In each pole of a vacuum breaker a 12 mm crank pin lifts the contact spring by 22 mm, and the part wanted passes up to 2.6 kN from pin to spring while a pull rod's 20 mm end slides inside it over the last 4 mm. Heights are from the pin's centre with the breaker open: the rod's 24 mm head stops the part at 12 mm below, the spring (42 mm outside, 7 mm wire, 54 mm long) ends under a seat at 81 mm above, and a plastic guide of 49.2 mm bore bears from 37 to 54 mm above. The crank's two cheeks pass on either side of the axis, 27 mm apart inside; 3,000 a year, for 10,000 operations.

Rod and spring share one axis, so the part is a turned steel can with a hollow shank below it.

The can is 49 mm outside and runs in the guide with 0.1 mm a side. Its 43 mm bore holds the lower 36 mm of the spring upright, and its rim stays 18 mm below the upper seat, well beyond the 4 mm of travel. The floor is 4 mm thick. Even reckoned round the shank's narrowest width, it bends with 2,600 x 4.5 / (π x 26 x 4²/6) = 54 MPa, which C45 carries easily.

The shank is 32 mm across and bored 20 mm for the rod, which it guides over 39 mm. Two flats bring it down to 26 mm, so each cheek passes with 0.5 mm to spare. That leaves walls of 3 to 5 mm at the pin's hole, pressed with about 2,600 / (2 x 3.6 x 12) = 30 MPa. The hole is reamed through both walls at once, to keep the pin square.

CAD program (build123d, mm):

```python
"""Spring cup. Its can holds the contact spring, and slides in the rod guide."""

import math
from build123d import *

def polar(radius, angle):
    return Vector(radius * math.cos(math.radians(angle)), radius * math.sin(math.radians(angle)))


EDGE = 0.5
BASE_H = 110
SEAT_Z = 44
PILOT_L = 12
CONTACT_SPRING = dict(wire=7, outer=42, length=54, coils=3.75, free=67.5)  # 150 N/mm: 2000 N at touch, 2600 N closed
SHANK_D, CUP_D, CUP_FLATS, CUP_BELOW, CUP_FLANGE_T, CAN_D, CAN_BORE, CAN_L = 20, 32, 26, 12, 4, 49, 43, 36
PIN_D = 12
CRANK = Vector(-41, 84)  # pivot, from the pole's axis
CRANK_SWING = 30
ROD_PIN = Vector(0, CRANK.Y + CRANK.X * math.tan(math.radians(CRANK_SWING / 2)))
CUP_SEAT, ROD_SHOULDER = (BASE_H + SEAT_Z - drop - ROD_PIN.Y for drop in (CONTACT_SPRING["length"], PILOT_L))  # above the pin
CUT = Mode.SUBTRACT


def rounds(*steps, at=(0, 0), mode=Mode.ADD):
    """Diameters along z: (d, from, to)."""
    for d, z0, z1 in steps:
        with Locations((Vector(at).X, Vector(at).Y, (z0 + z1) / 2)):
            Cylinder(d / 2, abs(z1 - z0), mode=mode)


def block(x0, x1, y0, y1, z0, z1, mode=Mode.ADD):
    with Locations(((x0 + x1) / 2, (y0 + y1) / 2, (z0 + z1) / 2)):
        Box(abs(x1 - x0), abs(y1 - y0), abs(z1 - z0), mode=mode)


def drill(d, way, depth, *places):
    for place in places:
        add(Solid.make_cylinder(d / 2, depth, Plane(origin=place, z_dir=way)), mode=CUT)


def cross_hole(d, z, angle=0, reach=20):
    drill(d, polar(1, angle), 2 * reach, polar(-reach, angle) + Vector(0, 0, z))


def lead_in(part, size, ends=(0, -1)):
    """Chamfers the outer rim at the ends of a turned piece."""
    levels = part.edges().filter_by(GeomType.CIRCLE).group_by(Axis.Z)
    chamfer([levels[k].sort_by(SortBy.RADIUS)[-1] for k in ends], size)


def rims(part, *circles):
    """The round edges (d, z) of a turned piece."""
    return [e for e in part.edges().filter_by(GeomType.CIRCLE) for d, z in circles if abs(2 * e.radius - d) < 0.15 and (e.arc_center - Vector(0, 0, z)).length < 0.01]


def bored(part, d, z0, z1, size=EDGE):
    """A bore along z with a lead-in at each mouth."""
    rounds((d, z0, z1), mode=CUT)
    chamfer(rims(part, (d, z0), (d, z1)), size)


def two_flats(across, z0, z1):
    for s in (-1, 1):
        block(-across, across, s * across / 2, s * across, z0, z1, mode=CUT)


with BuildPart() as cup:
    rounds((CUP_D, -CUP_BELOW, CUP_SEAT), (CAN_D, CUP_SEAT - CUP_FLANGE_T, CUP_SEAT + CAN_L))
    lead_in(cup, 1)
    rounds((CAN_BORE, CUP_SEAT, CUP_SEAT + CAN_L), mode=CUT)
    bored(cup, SHANK_D, -CUP_BELOW, CUP_SEAT)
    two_flats(CUP_FLATS, -CUP_BELOW, CUP_SEAT - CUP_FLANGE_T)
    cross_hole(PIN_D, 0, 90)

result = cup.part
```
